On the shaft of a hand-worked 10 kV switch sits the part that ties together spring, end stops and interlock. Datum is the shaft's axis; angles run from upright, forward positive.

- Shaft: 17 mm square, turning exactly 90° from on to off.
- Spring: it pushes from a swivel 260 above the axis onto a pivot screw (M8 thread) that circles at 80. The pivot stands at -25° when on and +65° when off. The force is 1950 N at dead centre, the greatest moment 80 N m.
- Stop: a fixed 16 post, 45 from the axis at -135°.
- Interlock: a bar with a round end 20 wide, its tip 62.5 straight below the axis. It may rise 8 only when the switch is off, and must then block the shaft. When free, it has to be pushed down again as the switch closes.

A hand can put 250 N on the 380 handle. Unheated kiosk, -45 to +40 °C; 150 a year.

All four jobs lie in one plane, so one flat plate does them: 8 mm S235, laser cut, with the pivot's hole tapped M8. 

- The arm carries the pivot at 80. At 80 N m it sees 1000 N across it, and where it leaves the disc that bends it with 1000 x 20 / 1200 = 17 MPa.
- The disc's radius is 62, so it passes the interlock bar with 0.5 to spare and keeps it down.
- A V notch, 115° from the arm, faces the bar only in the off position. Its flanks lean 60° from the radius, so a closing cam pushes a free bar out.
- A curved slot, 16.4 wide, runs round the post and ends the turn at 90°. When on, the hand's 95 N m and the spring's 75 press the post with 170,000 / 45 = 3.8 kN, or 3800 / (16 x 8) = 30 MPa.
- The square hole is 17.1, for little play on the shaft.

CAD program (CadQuery, mm):

```python
"""Switch cam."""

from math import cos, degrees, radians, sin
import cadquery as cq

RUNNING = 0.1
SLIP = 0.2
FLAT_W = 20
BOSS_D = 16
BAR_W = 30
THROW = 90
SHAFT_SQUARE = 17
DEAD_CENTRE = 25
CAM_R = 62
CAM_T = 8
CAM_ARM = 80
CAM_STOP_R = 45
NOTCH, NOTCH_AT, NOTCH_FLANK = 8, 135, 60
SIDES = (-1, 1)


def polar(r, angle, about=(0, 0)):
    return about[0] + r * cos(radians(angle)), about[1] + r * sin(radians(angle))


CAM_LEAD = THROW / 2 - DEAD_CENTRE


def lever(reach, hub, end, t, turned=0):
    """A flat arm from a hub at the origin to a round end, along X unless it is turned."""
    arm = (
        cq.Workplane("XY")
        .pushPoints([polar(reach / 2, turned)])
        .slot2D(reach + end, end, turned)
        .extrude(t)
    )
    return cq.Workplane("XY").circle(hub / 2).extrude(t).union(arm)


def toggle_cam(lead):
    """Spring arm and the notch for the interlock bar in one plate."""
    root = polar(CAM_R + FLAT_W / 2 - NOTCH - FLAT_W / 2 / sin(radians(NOTCH_FLANK)), NOTCH_AT)
    notch = (
        cq.Workplane("XY")
        .polyline([root, *[polar(2 * FLAT_W, NOTCH_AT + s * NOTCH_FLANK, root) for s in SIDES]])
        .close()
        .extrude(CAM_T)
    )
    square = (
        cq.Workplane("XY")
        .transformed(rotate=(0, 0, 45))
        .rect(SHAFT_SQUARE + RUNNING, SHAFT_SQUARE + RUNNING)
        .extrude(CAM_T)
    )
    tapping = cq.Workplane("XY").pushPoints([polar(CAM_ARM, lead)]).circle(8 / 2).extrude(CAM_T)  # tapped M8
    return lever(CAM_ARM, 2 * CAM_R, BAR_W, CAM_T, lead).cut(notch).cut(square).cut(tapping)


def make_switch_cam():
    """Its arm leads, so that dead centre comes early in the opening stroke.
    X is upright at mid-turn: from upright, forward positive, it lies at -45 degrees when on and at +45 when off."""
    play = degrees(SLIP / CAM_STOP_R)
    start, end = 180 + play, 180 + THROW - play
    middle = (start + end) / 2
    r = BOSS_D / 2 + SLIP
    inner, outer = CAM_STOP_R - r, CAM_STOP_R + r
    # for the stop post
    way = (
        cq.Workplane("XY")
        .moveTo(*polar(outer, start))
        .threePointArc(polar(outer, middle), polar(outer, end))
        .threePointArc(polar(r, end + 90, polar(CAM_STOP_R, end)), polar(inner, end))
        .threePointArc(polar(inner, middle), polar(inner, start))
        .threePointArc(polar(r, start - 90, polar(CAM_STOP_R, start)), polar(outer, start))
        .close()
        .extrude(CAM_T)
    )
    return toggle_cam(CAM_LEAD).cut(way)


result = make_switch_cam()
```
